In a -48 V shelf the positive pole is the earthed return. This conductor carries its 200 A between the return bar, high at the front, and the collector bar, low at the back. Datum: x middle, y back from the front, z up from the underside; mm.
- Return bar: front face y 122, 3 thick, top edge z 158 here. Pressed-in M6 nuts at (x,z) (-35,149) and (-25,135) take screws from the front. The breaker carrier and the shield's upstand stand before it, up to z 141, their rear face at y 102.
- Cable clamps on both sides leave x -45.3 to -14.7 free.
- Collector: top z 33.5, M6 threads at x -37.5 and -22.5, y 376.
- Between them, a shield's top is at z 113 and a roof lip comes down to z 166 at y 257.
- Three thin 0 V leads need M3 screws behind y 290.
- No neck over 5 A/mm².
- 3,000 a year.

The screws are driven from the front, so the bar has to land on the return bar's front face while the collector lies behind. It therefore folds over the return bar's top edge, slopes down at 45 degrees and runs back level at z 133.5, above the shield and below the roof lip. At y 362 it drops to the collector. In the shelf the carrier hides the lower screw, with only some 11 free before its head, so the two bars are screwed together first and go in as one.

The clamps leave 30.6 of width. A 28 x 3 copper bar fits with 1.3 on each side and gives 84 mm², or 2.4 A/mm² at 200 A. The two 6.6 holes side by side in the foot leave 44 mm², so the worst neck runs at 4.5.

Three M3 holes for the thin leads are tapped directly in the copper, staggered so that their lugs don't meet. Two more 6.6 holes lie in the level run.

The bar is laser-cut, folded, tapped and tinned. Its one-piece length of about 410 drops only some 17 mV.

The part in CadQuery (millimetres):

```python
"""Centre bar. The 0 V riser, from the backplane over the top of the return bar."""

from math import radians, tan
import cadquery as cq

BAR_T = 3
BAR_W = 28
CLEAR = {3: 3.4, 4: 4.5, 5: 5.5, 6: 6.6, 8: 9}
STAKE_H = 0.5
CARRIER_Y = 99
CARRIER_T = 2
SHIELD_T = 1
SPACER_L = 20
RETURN_Y = CARRIER_Y + CARRIER_T + SHIELD_T + SPACER_L
RETURN_Z = 122
CENTRE_X, CENTRE_Z = -30, 133.5
BACKPLANE_T = 2
BACKPLANE_TOP = STAKE_H + 6 + BACKPLANE_T
TERMINAL_YS = (376, 353)
TERMINAL_HS = (20, 12)
COLLECTOR_W, COLLECTOR_T, FOOT_PITCH, FOOT_REACH = 16, 5, 15, 14
FOOT_Y, FOOT_Z = TERMINAL_YS[0], BACKPLANE_TOP + TERMINAL_HS[0] + COLLECTOR_T

CENTRE_SCREWS = [(-5, 149), (5, 135)]
SENSE_SCREWS = [(-7, 295), (7, 306), (-7, 317)]

# The middle line rises at y, folds at the peak and slopes down at 45 degrees to the level run.
half = BAR_T / 2
y, peak = RETURN_Y - half, 170
level_y = y + peak - CENTRE_Z
riser_y = FOOT_Y - FOOT_REACH
end_y = FOOT_Y + COLLECTOR_W / 2
sharp, shallow = half * tan(radians(67.5)), half * tan(radians(22.5))

# Corners of the two faces of the sheet, from the return bar to the foot
upper = [
    (y - half, peak + sharp),
    (level_y + shallow, CENTRE_Z + half),
    (riser_y + half, CENTRE_Z + half),
    (riser_y + half, FOOT_Z + BAR_T),
]
lower = [
    (y + half, peak - sharp),
    (level_y - shallow, CENTRE_Z - half),
    (riser_y - half, CENTRE_Z - half),
    (riser_y - half, FOOT_Z),
]
outline = [
    (y - half, RETURN_Z + 2),
    *upper,
    (end_y, FOOT_Z + BAR_T),
    (end_y, FOOT_Z),
    *reversed(lower),
    (y + half, RETURN_Z + 2),
]
bar = (
    cq.Workplane("YZ", origin=(CENTRE_X, 0, 0))
    .polyline(outline)
    .close()
    .extrude(BAR_W / 2, both=True)
)

# Bends: the inside radius is the sheet's thickness
inside = [lower[0], upper[1], lower[2], upper[3]]
outside = [upper[0], lower[1], upper[2], lower[3]]
for radius, corners in ((BAR_T, inside), (2 * BAR_T, outside)):
    places = [cq.Vector(CENTRE_X, *corner) for corner in corners]
    bar = (
        bar.edges("|X")
        .filter(lambda e: any((e.Center() - p).Length < 0.01 for p in places))
        .fillet(radius)
    )

centre_holes = (
    cq.Workplane("XZ", origin=(CENTRE_X, RETURN_Y, 0))
    .pushPoints(CENTRE_SCREWS)
    .circle(CLEAR[6] / 2)
    .extrude(4, both=True)
)
level_holes = (
    cq.Workplane("XY", origin=(CENTRE_X, 0, CENTRE_Z))
    .pushPoints([(-6, 237), (6, 250)])
    .circle(CLEAR[6] / 2)
    .extrude(4, both=True)
)
foot_holes = (
    cq.Workplane("XY", origin=(CENTRE_X, FOOT_Y, FOOT_Z + BAR_T))
    .pushPoints([(-FOOT_PITCH / 2, 0), (FOOT_PITCH / 2, 0)])
    .circle(CLEAR[6] / 2)
    .extrude(7, both=True)
)
sense_holes = (
    cq.Workplane("XY", origin=(CENTRE_X, 0, CENTRE_Z + BAR_T / 2))
    .pushPoints(SENSE_SCREWS)
    .circle(3 / 2)
    .extrude(7, both=True)
)

result = bar.cut(centre_holes).cut(level_holes).cut(foot_holes).cut(sense_holes)
```
